- Cools the motor driver chip on a small robot's control board.
- The chip stands upright. Its metal tab is 20 mm wide and reaches from 3 to 20.5 mm above the board, with a hole on its centreline at 17.5.
- One M2.5 × 5 screw comes through the tab, which is 1.6 thick.
- Behind the tab the board ends after 2.4 mm, and the space beyond is free for 20 mm. Stay 2 mm clear of the board's surface.
- Heat: allow 0.5 W on average, in still air at up to 35 °C.
- It hangs on that screw alone, on a robot that rocks, so keep it small.
- 5 a year.

Half a watt needs only a little surface. I mill a small finned block from 6061 and anodise it black, which helps it radiate.

The base is 3.5 mm thick, 28 long and 19 high, so it covers the whole width of the tab. Three fins, 4 thick and 10 long, point away from the chip over the board's edge. With some 20 cm² of useful surface at 10 W/m²K, it runs about 0.5 / 0.02 = 25 K over the air.

The screw reaches 3.4 mm past the tab, and a blind thread needs more depth than a 3.5 mm base has. So one fin stands right behind the hole, and the drilling runs 6 mm deep into it with 4.5 mm of thread. The hole is 15 mm above the sink's lower end, which leaves that end 2.5 mm clear of the board.

The model, in FreeCAD:

```python
"""Bridge heat sink.

z = 0 is its lower end, 2.5 mm above the board. The tab's back lies on x = 0, its centreline on y = 0.
"""

import FreeCAD as App
import Part
from FreeCAD import Vector

BRIDGE_SCREW_Z = 17.5
SINK_T, SINK_FROM, SINK_TO, SINK_Z, SINK_H = 3.5, -15, 13, 2.5, 19
FIN_L, FIN_T, FIN_PITCH, FIN_COUNT = 10, 4, 6.5, 3
SINK_SCREW, SINK_CORE, SINK_THREAD, SINK_DRILLED = 2.5, 2.05, 4.5, 6

sink = Part.makeBox(SINK_T, SINK_TO - SINK_FROM, SINK_H, Vector(-SINK_T, SINK_FROM, 0))
fins = [
    Part.makeBox(SINK_T + FIN_L, FIN_T, SINK_H, Vector(-SINK_T - FIN_L, -k * FIN_PITCH - FIN_T / 2, 0))
    for k in range(FIN_COUNT)
]
sink = sink.multiFuse(fins).removeSplitter()

screw = Vector(0, 0, BRIDGE_SCREW_Z - SINK_Z)
sink = sink.cut(Part.makeCylinder(SINK_SCREW / 2, SINK_THREAD, screw, Vector(-1, 0, 0)))
sink = sink.cut(Part.makeCylinder(SINK_CORE / 2, SINK_DRILLED, screw, Vector(-1, 0, 0)))

result = sink
Part.show(result)
```
